- Job: holds three servos upright in the base of a desk robot and carries the lid.
- Datum: floor at z = 0; front shaft at x = 0, x rearward; outer ear plane at y = 0, y inward.
- Servos: shafts at x = 0, 30 and 60, all z = 44. The first two face outward with ears on y = 0; the third faces inward with ears on y = 25.
- Each servo: body 40.4 x 20, its top end 10.1 above the shaft, 26.7 deep behind the ears; M3 ear holes 49.5 x 10. The lead leaves the top end 22.7 behind the ears and must reach the top of the frame.
- Floor: M4 screws from below at x = 15 and 45, y = 12.5.
- Lid: rests at z = 67; M3 screws at x = 0 and 60, y = 12.5, opened for repairs.
- Load: 137 N at a crank ball 33.5 outside y = 0.
- Room at the top: x from -34 to 75.
- Room on the floor: x from -14.4 to 74.4, between mounting bosses 8 high.
- Surroundings: closed case, warm servos.
- 300 a year.

The two ear planes lie 25 mm apart, so one block 25 mm thick can seat all three servos, with ears flat on its faces. It is 88 mm long and 67 mm high, from floor to lid.

The windows are 41 x 20.6 mm, 0.3 mm clear all round. That leaves webs of 9.4 mm between them, and the floor screws go up in line with these. Along the middle of each window the sides step back 1.5 mm to let air past the servo. Grooves 5.4 mm wide take the leads up and out.

The crank load pulls on the ear screws with 137 × 33.5 / 49.5 = 93 N, or 46 N on each of two. Screws in 2.5 mm pilot holes, 9 mm deep, hold that in plastic. The lid's screws come out again, so they get 4 mm holes for brass inserts.

PETG stands the servos' warmth. Printed flat, the windows stand upright and need no support.

The model, in build123d:

```python
"""Left frame, mirrored from a right one. The brief's datum lies at x = -15, y = -50, z = 3 here; the axes run the same way."""

from build123d import *

SHAFT_Z = 47  # all three servo shafts
SERVO_PITCH = 30
FRONT_X, REAR_X, PITCH_X = -SERVO_PITCH / 2, SERVO_PITCH / 2, 1.5 * SERVO_PITCH
M3_PILOT = 2.5
M4_PILOT = 3.3
INSERT_D, INSERT_L = 4, 5
LEAD_IN = 0.4
SERVO_L = 40.4
SERVO_W = 20
SERVO_DOWN = 26.7
SERVO_AXIS = 10.1
SERVO_MID = SERVO_AXIS - SERVO_L / 2
EAR_PITCH = 49.5
EAR_SPAN = 10
EAR_HOLES = [(SERVO_MID + i * EAR_PITCH / 2, j * EAR_SPAN / 2) for i in (1, -1) for j in (1, -1)]
LEAD_Z = 4 - SERVO_DOWN
BOOT_ROOM, LEAD_ROOM = (3.2, 7.2), (7.6, 4.6)  # notches for the lead's rubber boot and for its bend: beyond the case, and wide
WINDOW_L, WINDOW_W = SERVO_L + 0.6, SERVO_W + 0.6
BASE_X = REAR_X
FLOOR = 3
LID_SCREW_Y = 37.5
LID_SCREWS = [(x, j * LID_SCREW_Y) for j in (-1, 1) for x in (FRONT_X, PITCH_X)]
FRAME_IN, FRAME_OUT, FRAME_L, FRAME_TOP = 25, 50, 88, 70
FRAME_SCREWS = [(BASE_X + i * SERVO_PITCH / 2, j * LID_SCREW_Y) for j in (-1, 1) for i in (-1, 1)]


def across(y):
    """The XZ plane at y, with x and z as its coordinates; its normal is -y."""
    return Plane.XZ.offset(-y)


def pilot_hole(d, depth=None):
    """A hole for a thread-forming screw or an insert, with its lead-in, at the current locations."""
    CounterSinkHole(d / 2, d / 2 + LEAD_IN, depth, counter_sink_angle=90)


def servo_seat(x, side, outward):
    """A base servo's place: upright, with the output at the top."""
    y, way = (FRAME_OUT, side) if outward else (FRAME_IN, -side)
    return Location(Plane((x, side * y, SHAFT_Z), x_dir=(0, 0, 1), z_dir=(0, way, 0)))


def make_right_frame():
    depth = FRAME_OUT - FRAME_IN
    with BuildPart() as frame:
        with BuildSketch(across(FRAME_OUT)):
            with Locations((BASE_X, FLOOR)):
                Rectangle(FRAME_L, FRAME_TOP - FLOOR, align=(Align.CENTER, Align.MIN))
            chamfer(vertices(), 1)
        extrude(amount=depth)
        for seat in (servo_seat(FRONT_X, 1, True), servo_seat(REAR_X, 1, True), servo_seat(PITCH_X, 1, False)):
            with BuildSketch(Plane(seat)):
                with Locations((SERVO_MID, 0)):
                    Rectangle(WINDOW_L, WINDOW_W)
                    RectangleRounded(26, WINDOW_W + 3, 1)  # air passes the servo's sides
                with Locations((SERVO_AXIS, 0)):
                    for (beyond, wide), corner in ((BOOT_ROOM, 2), (LEAD_ROOM, 1)):
                        RectangleRounded(2 * beyond, wide, corner)
            extrude(amount=-depth, mode=Mode.SUBTRACT)
            with BuildSketch(Plane(seat)):
                with Locations((SERVO_MID, 0)):
                    Rectangle(WINDOW_L + 2 * LEAD_IN, WINDOW_W + 2 * LEAD_IN)
            extrude(amount=-1, taper=45, mode=Mode.SUBTRACT)
            with Locations(seat * Pos(SERVO_AXIS, 0, LEAD_Z + 3)):
                Box(FRAME_TOP, 5.4, 8, align=(Align.MIN, Align.CENTER, Align.MAX), mode=Mode.SUBTRACT)  # the lead rises here
            with Locations(*[seat * Pos(x, y) for x, y in EAR_HOLES]):
                pilot_hole(M3_PILOT, 9)
        with Locations(*[(x, y, FRAME_TOP) for x, y in LID_SCREWS if y > 0]):
            pilot_hole(INSERT_D, INSERT_L + 1)
        with Locations(*[Location((x, y, FLOOR), (180, 0, 0)) for x, y in FRAME_SCREWS if y > 0]):
            pilot_hole(M4_PILOT, 11)
    return frame.part


right = make_right_frame()
with BuildPart() as frame:
    add(mirror(right, Plane.XZ, mode=Mode.PRIVATE))

result = frame.part
```
